This part joins a stacker's forks to its mast carriage. Heights are from the floor, forks down. Two forks end on its front at y ±186 mm, heights 27 to 90, each with two 25 mm heels reaching up to 330, at y ±116.5 and ±255.5. They bring 11.8 kN, centred 720 mm ahead. On its back are 20 mm cheeks at y ±140 and chain lugs 48 mm wide at y ±48, heights 212 to 237. Legs 129 mm wide and 80 high stand under the forks. Scanners 102 mm wide look through the middle, up to 205; from 80 to 157 there are only their round hoods, 76 mm wide where they pass the plate. The lower scanner stays behind when the carriage lifts. The plate also holds an M12 x 1 sensor (y 53, height 93), two ledges (M6 at y ±70, heights 227 and 477), a conduit clamp (M5 at y 97, height 530) and a 3 mm cover with side screws at 120 and 320. The cover is 640 mm wide up to 367, narrowing to 330 at 567. Yearly need: 300.

The outer heels stand 105 mm outboard of the cheeks, so the plate must carry their pull sideways. Each heel brings about 2.1 kN m. Over an arm of some 200 mm that is 10.6 kN at its top, or 1.1 kN m of plate bending. If a band 120 mm tall carries it, 20 mm of S355 sees about 140 MPa.

One plasma-cut plate does the whole job. Its outline follows the cover's outer face, 3.5 mm inside it at the sides and 7 at the sloping shoulders, and its edges are thick enough to tap M6 for the cover's screws.

Two arches clear the legs by 4 mm at the sides and top. A middle arch, 116 wide and reaching up to 211, lets the scanners through. The sensor's thread falls just inside that arch, so a 21 mm round ear grows into it and keeps metal all round. The remaining holes are tapped, and the plate is welded and powder-coated with the carriage.

The chain lugs settle two details. Right through, the lower ledge holes would come out at y ±70 under the lugs' edges at ±72, where the weld runs. So they are blind: 14 mm deep and tapped 11, as their screws reach in 9, which leaves 6 mm of plate behind them. And the lugs start 1 mm above the middle arch, which leaves no room for a fillet weld under them, on the side that the chains pull open. The arch can't end much lower, as the scanner reaches 205. So I ask the lugs' designer to bevel each lug's lower edge by 8 mm at the plate, to be filled from below; the plate backs that weld over its whole height, from 212 to 220.

The model, in CadQuery:

```python
"""Carriage plate. Its front, where the forks end, is at x = 120 and faces -x (AFT); z = 0 is the floor. The shield is the cover."""

import math
import cadquery as cq

SIDES = (-1, 1)  # right, left
WALL = 3
DRAFT_ANGLE = 1.2  # on the thermoformed walls
DRAFT = math.tan(math.radians(DRAFT_ANGLE))
FORK_H = 63
FORK_Y = 186
FORK_TOP = 90
FORK_FOOT = FORK_TOP - FORK_H
SHIELD_HALF = (320, 165)
SHIELD_Z = (30, 367, 567)
CARRIAGE_X, ARCH_HALF = (120, 140), 58
SENSOR_Z = (205, 455)
LEG_Z = (22, 80)
LEG_GAP = 99
LEG_BAR_T = 15
SADDLE_Y = (82, 112)
SADDLE_Z = 530
PALLET_SENSOR = (53, 93)  # looks out between the forks at the pallet


def across(x):
    """Seen along x: the sketch's axes are y and z."""
    return cq.Workplane("YZ", origin=(x, 0, 0))


def drill(points, d, depth):
    """Holes that go in at the plate's front."""
    return across(CARRIAGE_X[0]).pushPoints(points).circle(d / 2).extrude(depth)


def shield_outline(x, inset, foot):
    """The shield's sloped shoulders; the carriage plate follows them inside it."""
    half, top_half = SHIELD_HALF[0] - inset, SHIELD_HALF[1] - inset
    shoulder, top = SHIELD_Z[1] - 2 * inset, SHIELD_Z[2] - 2 * inset
    return across(x).polyline(
        [(half, foot), (half, shoulder), (top_half, top), (-top_half, top), (-half, shoulder), (-half, foot)]
    ).close()


thick, leg = CARRIAGE_X[1] - CARRIAGE_X[0], LEG_GAP / 2 + LEG_BAR_T + 4
arch_top, leg_top = SENSOR_Z[0] + 6, LEG_Z[1] + 4

arch = (
    across(CARRIAGE_X[0])
    .center(0, arch_top / 2)
    .rect(2 * ARCH_HALF, arch_top)
    .extrude(thick)
    .edges("|X")
    .fillet(5)
)
legs = (
    across(CARRIAGE_X[0])
    .pushPoints([(s * FORK_Y, leg_top / 2) for s in SIDES])
    .rect(2 * leg, leg_top)
    .extrude(thick)
    .edges("|X")
    .fillet(3)
)
shield_screws = (
    cq.Workplane("XZ", origin=(0, SHIELD_HALF[0] - 1.5 * DRAFT, 0))
    .pushPoints([(sum(CARRIAGE_X) / 2 - 1, z) for z in (120, 320)])
    .circle(6 / 2)
    .extrude(WALL + 13)
)

plate = (
    shield_outline(CARRIAGE_X[0], WALL + 0.5, FORK_FOOT)
    .extrude(thick)
    .edges("|X and (not <Z)")
    .fillet(14)
    .cut(arch)
    .cut(legs)
    .cut(drill([(s * 70, SENSOR_Z[0] + 22) for s in SIDES], 6, 14))  # blind, tapped 11 deep: the chain lugs' welds run behind them
    .cut(drill([(s * 70, SENSOR_Z[1] + 22) for s in SIDES], 6, thick))
    .cut(drill([(sum(SADDLE_Y) / 2, SADDLE_Z)], 5, thick))
    .cut(shield_screws)
    .cut(shield_screws.mirror("XZ"))
    .union(across(CARRIAGE_X[0]).center(*PALLET_SENSOR).circle(21 / 2).extrude(thick))
    .cut(drill([PALLET_SENSOR], 12, thick))
)

result = plate
```
